This pin holds a swinging link to the frame of a toy, and a child pushes it in and pulls it out by hand. Depths are from the face of the frame's boss, in mm.
- Boss: bore 3.8 to a depth of 2.3, then 2.8 to a depth of 6.5, then a 3.4 chamber. A like pin enters the chamber from the far side, so stay short of 8.5.
- Link: 3 thick, with a 5.7 eye. It needs 0.2 free on each side and swings about 40 degrees, 103 times a minute.
- Side force from the link: allow 36 N for a jammed leg.
- Must not work loose in play.
- 800,000 a year.

The stepped bore offers two ways to hold on, and I use both. Four narrow ribs on the 3.7 mm shank measure 0.15 mm more across than the bore and crush. Beyond it, a stem splits into two prongs whose barbs catch in the chamber. Each prong bends in about 0.3 mm to pass the 2.8 mm waist, and the slot between them, 0.75 mm at the tip, has room for that. The barbs are ramped on both sides, so a firm pull frees them. I expect about 35 N, to be tested. The tips end at 7.65 mm.

The link turns on a 5.5 mm shoulder, 3.4 mm long, under an 8 mm flange. A jam bends the shank by 36 N × 1.7 mm = 61 N mm over 5 mm³, or 12 MPa, so ABS will do.

A dished tab, 6.5 mm long, gives fingers a grip. The shoulder is cored from both sides to avoid a thick lump in the moulding.

CAD program (CadQuery, mm):

```python
"""Pivot pin."""

import cadquery as cq

DRAFT = 1
PLAY = 0.2  # on the diameter of a moulded pivot, and between links
SLIP = 0.1  # on the diameter of a peg in its seat
CRUSH, CRUSH_RIBS, CRUSH_LAND, CRUSH_L, CRUSH_RAMP = 0.15, 4, 0.15, 1.8, 0.5  # a pressed peg grips only by narrow ribs, CRUSH over its bore: about 20 N
LEAD_IN = 0.3
ROD_IN, ROD_T = 6, 2.5
LEG_T = 3
LEG_IN = ROD_IN + ROD_T + PLAY
SHOULDER_D, FLANGE_D, FLANGE_T = 5.5, 8, 2.5
SHOULDER_LAND, SHOULDER_POCKET_W = 1.2, 1.8
TAB_L, TAB_T, TAB_R, TAB_RIM, TAB_DISH = 6.5, 2, 3, 0.9, 0.3
PIVOT_BORE = 3.8
PIVOT_SEAT = 2.3
WAIST_D = 2.8
PIVOT_CATCH = 2
PRONG_L, PRONG_BARB, PRONG_RAMP, PRONG_NOSE, PRONG_SLOT = 4.3, 0.35, 0.2, 1.1, (0.6, 0.75)  # barbs and ribs together hold a pin with about 35 N
GEAR_WEB = 1.4


def crush_ribs(bore, length=CRUSH_L):
    """Narrow ribs on a peg that is SLIP under its bore, from z = 0 to a ramp at their leading end."""
    crest, foot = (bore + CRUSH) / 2, bore / 2 - 2 * SLIP
    apex = crest + CRUSH_LAND / 2
    corners = cq.Workplane("XY").polygon(CRUSH_RIBS, 2 * apex).extrude(length)
    return (
        cq.Workplane("XZ")
        .polyline([(0, 0), (crest, 0), (crest, length - CRUSH_RAMP), (foot + SLIP, length), (0, length)])
        .close()
        .revolve()
        .intersect(corners)
    )


def tab_outline(foot, inset):
    width, height = FLANGE_D - PLAY - 2 * inset, TAB_L + 1 - 2 * inset
    return (
        cq.Sketch()
        .push([(0, foot + inset + height / 2)])
        .rect(width, height)
        .reset()
        .vertices(">Y")
        .fillet(TAB_R - inset)
        .reset()
    )


def prongs(seat, catch):
    """A stem from the end of a pin's seat, split into two barbed prongs that reach beyond the waist of its bore; their ramps let go under a firm pull."""
    root, barb, tip = catch - PRONG_L, catch + PRONG_RAMP, catch + PRONG_NOSE
    stem_r = (WAIST_D - SLIP) / 2
    sections = [
        cq.Wire.makeCircle(stem_r, cq.Vector(out, 0, -depth), cq.Vector(0, 0, 1))
        for depth, out in ((root, 0), (catch, 0), (barb, PRONG_BARB), (barb + PRONG_RAMP, PRONG_BARB), (tip, -SLIP))
    ]
    slot = (
        cq.Workplane("XZ")
        .polyline([(-WAIST_D, -tip), (PRONG_SLOT[1] / 2, -tip), (PRONG_SLOT[0] / 2, -root), (-WAIST_D, -root)])
        .close()
        .extrude(WAIST_D, both=True)
    )
    prong = cq.Workplane(obj=cq.Solid.makeLoft(sections, True)).cut(slot)
    stem = cq.Workplane("XY", origin=(0, 0, -root)).circle(stem_r).extrude(root - seat + PLAY)
    return stem.union(prong).union(prong.mirror("YZ"))


bore = PIVOT_BORE
seat = PIVOT_SEAT
catch = LEG_IN - PLAY - PIVOT_CATCH
shoulder_l = LEG_T + 2 * PLAY

shank_r, top = (bore - SLIP) / 2, shoulder_l + FLANGE_T
pin = (
    cq.Workplane("XZ")
    .polyline([
        (0, SLIP - seat), (shank_r - PLAY, SLIP - seat), (shank_r, SLIP + PLAY - seat), (shank_r, 0),
        (SHOULDER_D / 2 - LEAD_IN, 0), (SHOULDER_D / 2, LEAD_IN), (SHOULDER_D / 2, shoulder_l),
        (FLANGE_D / 2, shoulder_l), (FLANGE_D / 2, top - 0.8), (FLANGE_D / 2 - LEAD_IN, top - 0.5), (0, top),
    ])
    .close()
    .revolve()
)
pin = pin.union(prongs(seat, catch + SLIP / 2))
pin = pin.union(crush_ribs(bore).rotate((0, 0, 0), (1, 0, 0), 180).translate((0, 0, -PLAY)))

tab = cq.Workplane("XZ").placeSketch(tab_outline(top - 1, 0)).extrude(TAB_T / 2, both=True, taper=5 * DRAFT)
pin = pin.union(tab)

dish = (
    cq.Workplane("XZ", origin=(0, TAB_T / 2, 0))
    .placeSketch(tab_outline(top - 0.9, TAB_RIM))
    .extrude(TAB_DISH)
)
# the shoulder is cored out from both sides
core = (
    cq.Workplane("XZ", origin=(0, SHOULDER_D / 2, (shoulder_l + SHOULDER_LAND) / 2 - 0.05))
    .placeSketch(
        cq.Sketch().rect(SHOULDER_POCKET_W, shoulder_l - SHOULDER_LAND - 0.1).vertices().fillet(0.4).reset()
    )
    .extrude((SHOULDER_D - GEAR_WEB) / 2, taper=DRAFT)
)
for pocket in (dish, core):
    pin = pin.cut(pocket).cut(pocket.mirror("XZ"))

result = pin
```
